A nylon bow cover on an underwater vehicle needs a firm seat in front of a pressure housing, so that knocks go into the hull's frame. The housing is drawn out forwards for service, through the place where the seat stands.

Datum: the housing's axis, and the seat's rear face.
- Frame behind: four M8 threads on radius 108, at 45 and 78 degrees above and below the inboard direction.
- Cover in front: spigot 80 mm diameter with a 56 mm bore, 8 long, on the axis; four M6 screws, which reach 8 into the seat, at 53 inboard/24 up, 53 outboard/24 down, and 7 outboard/78 up and down. That is to port; to starboard the same cover and seat stand upside down. It comes in from ahead and outboard, 46 degrees off the axis.
- Housing's front: 8 behind the rear face, with a 40 mm anode standing 14 forward on the axis.
- Hull skin, at the seat's front face: 93 outboard at mid-height, 13 outboard at 120 up or down; keep 5 clear.
- Foam block: 101 inboard.
- About 19 kN aft, in sea water.
- Two per vehicle, 12 a year.

Because the housing comes out this way, the seat is screwed on rather than welded. It is too high for the cover's opening in the hull, which is 186 mm, so it lifts out upwards with the hull's upper shell off, after the anode, which stands 6 mm into it. It is a flat plate of 6061-T6, laser cut, drilled, tapped and anodised. The cover's M6 screws reach 8 mm into its 12 mm, which is 1.3 diameters of thread. That is enough: 7 mm of full thread shears on about 85 mm², which at 207 MPa takes over 17 kN, and an A4-70 screw breaks at 14 kN.

The spigot's hole is a slot. Coming in at 46 degrees, the cover moves about 8.3 mm sideways while its 8 mm spigot enters, so the hole is 10 mm longer to outboard. Up and down it is 80.6 mm, which locates the cover within 0.3 mm. The same opening lets the anode stand inside the spigot.

The plate is 240 mm high, which leaves 12 mm beyond the radius of the frame screws. Its outboard edge follows the hull's curve at 5 to 6 mm, so a rough casting doesn't touch it. The frame screws pass through 9 mm holes, which give the seat some room to be lined up with the cover.

The part in build123d (millimetres):

```python
"""Cover seat, as it stands to port. x runs outboard from the hull's middle, with the housing's axis at x = CAN_Y; y is up, and z runs forward from the rear face."""

import math
from collections import namedtuple
from build123d import *

UP = (0, 0, 1)
DOWN = (0, 0, -1)
SIDES = (-1, 1)
COARSE = {3: 0.5, 4: 0.7, 5: 0.8, 6: 1, 8: 1.25, 10: 1.5, 12: 1.75, 14: 2, 16: 2, 20: 2.5}  # ISO 261
Bore = namedtuple("Bore", "at d depth along thread pitch sink cone flat ream clear", defaults=(DOWN, 0, 0, None, 0, False, False, 0))


def polar(r, angle):
    return r * math.cos(math.radians(angle)), r * math.sin(math.radians(angle))


def tan(angle):
    return math.tan(math.radians(angle))


RIM_AT, RIM_R = 592, 150  # the rim is an arc of RIM_R about a circle of RIM_AT
DECK_Z, SLOPE, CROWN_R = 236, 20, 80
WALL = 9
LAND_R = 731  # the skin's inner radius at mid-height
CAST_GAP = 5
CAN_Y = 516  # the housings lie behind the bow covers
COVER_SCREWS = [(53, 24, 0), (-53, -24, 0), (-7, 78, 0), (-7, -78, 0)]
COVER_SPIGOT = (28, 40, 8)
SHOULDER_X = 382
SHOULDER_T = 10
SHOULDER_RIB_Y = 416
SEAT_T, SEAT_SCREW_R, SEAT_ENTRY = 12, 108, 10  # the spigot's hole is so much longer to outboard, for the cover's slanting way in
SEAT_X = SHOULDER_X + SHOULDER_T + SEAT_T
SEAT_SCREWS = [polar(SEAT_SCREW_R, 180 + s * a) for s in SIDES for a in (45, 78)]
SEAT_HOLES = [*[Bore((CAN_Y + y, z, SEAT_T), 9, SEAT_T + 1) for y, z in SEAT_SCREWS], *[Bore((CAN_Y - y, z, SEAT_T), 6, SEAT_T + 5, thread=SEAT_T + 3) for y, z, _ in COVER_SCREWS]]


def profile(points, grooves=()):
    """Half the section of a round piece, in the plane XZ."""
    with BuildSketch(Plane.XZ) as sketch:
        with BuildLine():
            for a, b in zip(points, [*points[1:], points[0]]):
                if len(b) == 3:
                    RadiusArc(a[:2], b[:2], b[2])
                else:
                    Line(a[:2], b)
        make_face()
        for g in grooves:
            with BuildLine():
                Polyline((g.floor, g.z0), (g.mouth, g.z0 - g.flare[0]), (g.mouth, g.z1 + g.flare[1]), (g.floor, g.z1), close=True)
            make_face(mode=Mode.SUBTRACT)
    return sketch.sketch


def drill_size(hole):
    return round(hole.d - (hole.pitch or COARSE[hole.d]) + 0.001, 1) if hole.thread else hole.d


def drills(holes):
    """What drills, taps and sinks take out."""
    cutters = []
    for h in holes:
        r, core = h.d / 2, drill_size(h) / 2
        if h.sink:
            points = [(h.sink[0] / 2, -h.clear), (h.sink[0] / 2, h.sink[1]), (r, h.sink[1])]
        elif h.cone:
            points = [(h.cone / 2 + h.clear, -h.clear), (r, h.cone / 2 - r)]
        else:
            points = [(r, -h.clear)]
        points += [(r, h.thread), (core, h.thread)] if h.thread else []
        points += [(core, h.depth), (0, h.depth + (0 if h.flat else core * tan(31))), (0, -h.clear)]
        mouth = Plane(h.at, z_dir=h.along) if h.along[2] else Plane(h.at, UP, h.along)
        cutters.append(mouth * Solid.revolve(profile(points).face(), 360, Axis.Z))
    return cutters


def saucer(inset=0):
    r, top = RIM_R - inset, DECK_Z - inset
    dx, dz = polar(r, 90 - SLOPE)
    knee = RIM_AT + dx - (top - dz) / tan(SLOPE)
    with BuildPart() as lens:
        with BuildSketch(Plane.XZ) as half:
            with BuildLine():
                Polyline((RIM_AT + dx, dz), (knee, top), (0, top), (0, -top), (knee, -top), (RIM_AT + dx, -dz))
                ThreePointArc((RIM_AT + dx, -dz), (RIM_AT + r, 0), (RIM_AT + dx, dz))
            make_face()
            fillet([v for v in half.vertices() if abs(v.X - knee) < 0.01], CROWN_R - inset)
        revolve(axis=Axis.Z)
    return lens.part


def room_section(offset, gap, rim_gap):
    """The room in the hull, cut upright at this distance from its middle."""
    plane = Plane.YZ.offset(offset)
    cut = saucer(WALL + gap).intersect(Face.make_rect(2000, 600, plane))
    with BuildSketch() as sketch:
        with BuildLine():
            for edge in plane.to_local_coords(cut.faces()[0]).edges():
                add(edge if edge.geom_type in (GeomType.LINE, GeomType.CIRCLE) else Edge.make_spline([edge @ (k / 12) for k in range(13)]))
        make_face()
        Rectangle(2 * math.sqrt((LAND_R - rim_gap) ** 2 - offset ** 2), 600, mode=Mode.INTERSECT)
    return sketch.sketch


with BuildPart() as seat:
    with BuildSketch():
        add(room_section(SEAT_X, CAST_GAP, CAST_GAP + 1))
        with Locations((SHOULDER_RIB_Y, 0)):
            RectangleRounded(300, 2 * SEAT_SCREW_R + 24, 30, align=(Align.MIN, Align.CENTER), mode=Mode.INTERSECT)
        with Locations((CAN_Y + SEAT_ENTRY / 2, 0)):
            SlotCenterToCenter(SEAT_ENTRY, 2 * COVER_SPIGOT[1] + 0.6, mode=Mode.SUBTRACT)
    extrude(amount=SEAT_T)
    add(drills(SEAT_HOLES), mode=Mode.SUBTRACT)

result = seat.part
```
